A steel faceplate that carries welding current is bolted to a gear reducer. This part must keep the current out of the reducer's bearings and still hold the two concentric.

- Reducer: flat output face 160 mm across, with a pilot 59.96 mm in diameter and 4 mm long.
- Faceplate: flat back with a central recess 60 mm in diameter and 5 mm deep.
- Eight M10 screws on a 90 mm circle, at 22.5° and every 45° on, clamp the stack. Insulating sleeves round them are 13 mm outside and stand 4 mm out of the faceplate's back.
- Two 10 mm insulating pins, at 0° and 180° on the same circle, back up the screws' grip against a torque of up to 1,115 N m. They are pressed through this part into the faceplate, and their other ends slide into the reducer.
- Some grease, dust and warmth from welding.
- 100 a year.

Phenolic laminate insulates, bears the screws' clamping pressure and can be turned to a fit. At 100 a year, turning needs no mould.

The disc is 160 mm across, so it covers the reducer's whole output face. One side has a 60 mm recess, 5 mm deep, for the reducer's pilot. The other repeats that pilot, 59.96 mm and 4 mm long, for the faceplate. The faceplate is therefore centred through two fits with 0.04 mm of play each.

The thickness is 8 mm. The sleeves enter 4 mm and stop 4 mm short of the reducer, so the faceplate's steel never faces a bare screw. The eight 13.5 mm holes leave the sleeves 0.5 mm of play.

Two 10 mm reamed holes let the pins through. They are reamed together with the faceplate's, while the two parts are piloted and clamped, and the parts are marked as a pair; reamed apart, they might not line up for pressed pins. The screws' grip has to hold 1,115 / 0.045 = 24.8 kN by friction, which asks about 21 kN of tension in each M10 at a friction of 0.15. The pins back it up.

The part in build123d (millimetres):

```python
"""Station insulator. Lies between a station's reducer and its faceplate, piloted to both"""

import math
from collections import namedtuple
from build123d import *

FIT = 0.04  # play of a pilot in its bore, off the shaft
LEAD = 0.5  # lead-in chamfer
Reducer = namedtuple("Reducer", "outside circle spigot flange height output out_circle bolt out_bolt dowel")
MEDIUM = Reducer(240, 224, 208, 15, 63, 160, 90, 8, 10, (10, 30))
REDUCER_BOLTS = 8
PILOT, PILOT_LENGTH = 60, 4  # on every reducer's output and input
INSULATOR = 8
SLEEVE_HOLE = 13.5
X, Y, Z = Vector(1, 0, 0), Vector(0, 1, 0), Vector(0, 0, 1)
CUT = Mode.SUBTRACT
ON_FLOOR = (Align.CENTER, Align.CENTER, Align.MIN)


def facing(way, x=0, y=0, z=0):
    """The plane through a point whose normal is way. Its first axis is x, or y if it faces along x."""
    return Plane((x, y, z), x_dir=Y if abs(way.X) > 0.9 else X, z_dir=way)


def polar(radius, angle):
    return radius * math.cos(math.radians(angle)), radius * math.sin(math.radians(angle))


def ring(count, circle, start=None):
    """Points on a bolt circle; without a start they straddle the first axis."""
    return [polar(circle / 2, (180 / count if start is None else start) + 360 * k / count) for k in range(count)]


def outline(points, bevel=False):
    """A face through corners (u, v) or (u, v, radius); with bevel the third number is a chamfer."""
    spots, runs = [Vector(p[0], p[1]) for p in points], []
    for k, p in enumerate(points):
        here, size = spots[k], p[2] if len(p) > 2 else 0
        back, ahead = (spots[k - 1] - here).normalized(), (spots[(k + 1) % len(spots)] - here).normalized()
        half = math.radians(back.get_angle(ahead)) / 2
        reach = size if bevel else size / math.tan(half)
        crown = here + (back + ahead).normalized() * (size / math.sin(half) - size) if size and not bevel else None
        runs.append((here + back * reach, crown, here + ahead * reach))
    edges = []
    for (start, crown, end), (following, _, _) in zip(runs, runs[1:] + runs[:1]):
        if (end - start).length > 1e-6:
            edges.append(Edge.make_line(start, end) if crown is None else Edge.make_three_point_arc(start, crown, end))
        if (following - end).length > 1e-6:
            edges.append(Edge.make_line(end, following))
    return Face(Wire(edges))


def turned(points, plane=Plane.XY, mode=Mode.ADD, bevel=True):
    """Revolves corners (radius, level) or (radius, level, chamfer) about the plane's normal."""
    revolve(outline(points, bevel).moved(plane.location * Plane.XZ.location), Axis(plane.origin, plane.z_dir), mode=mode)


def studs(spots, diameter, height, plane=Plane.XY, mode=Mode.ADD):
    """Cylinders that stand on the plane."""
    with Locations(*[plane.location * Pos(*spot) for spot in spots]):
        Cylinder(diameter / 2, height, align=ON_FLOOR, mode=mode)


def holes(spots, diameter, depth, plane=Plane.XY):
    """Plain holes that go into the face which lies in the plane."""
    studs(spots, diameter, depth, plane.offset(-depth), CUT)


def seat(steps, plane=Plane.XY):
    """A stepped bore (diameter, depth) into the face in the plane, with a lead-in at its mouth."""
    mouth = steps[0][0] / 2
    points, level = [(0, 0), (mouth + LEAD, 0)], -LEAD
    for diameter, depth in steps:
        points += [(diameter / 2, level), (diameter / 2, -depth)]
        level = -depth
    turned(points + [(0, level)], plane, CUT)


def output_dowels(size):
    """The pilot centres a reducer's output."""
    return ring(2, size.out_circle, 0)


STATION_BOLTS, STATION_DOWELS = ring(REDUCER_BOLTS, MEDIUM.out_circle), output_dowels(MEDIUM)

pilot, rim = (PILOT - FIT) / 2, MEDIUM.output / 2
with BuildPart() as disc:
    turned([(0, 0), (rim, 0, LEAD), (rim, INSULATOR, LEAD), (pilot, INSULATOR), (pilot, INSULATOR + PILOT_LENGTH, LEAD), (0, INSULATOR + PILOT_LENGTH)])
    seat([(PILOT, PILOT_LENGTH + 1)], facing(-Z))
    holes(STATION_BOLTS, SLEEVE_HOLE, INSULATOR, facing(-Z))
    holes(STATION_DOWELS, MEDIUM.dowel[0], INSULATOR, facing(-Z))

result = disc.part
```
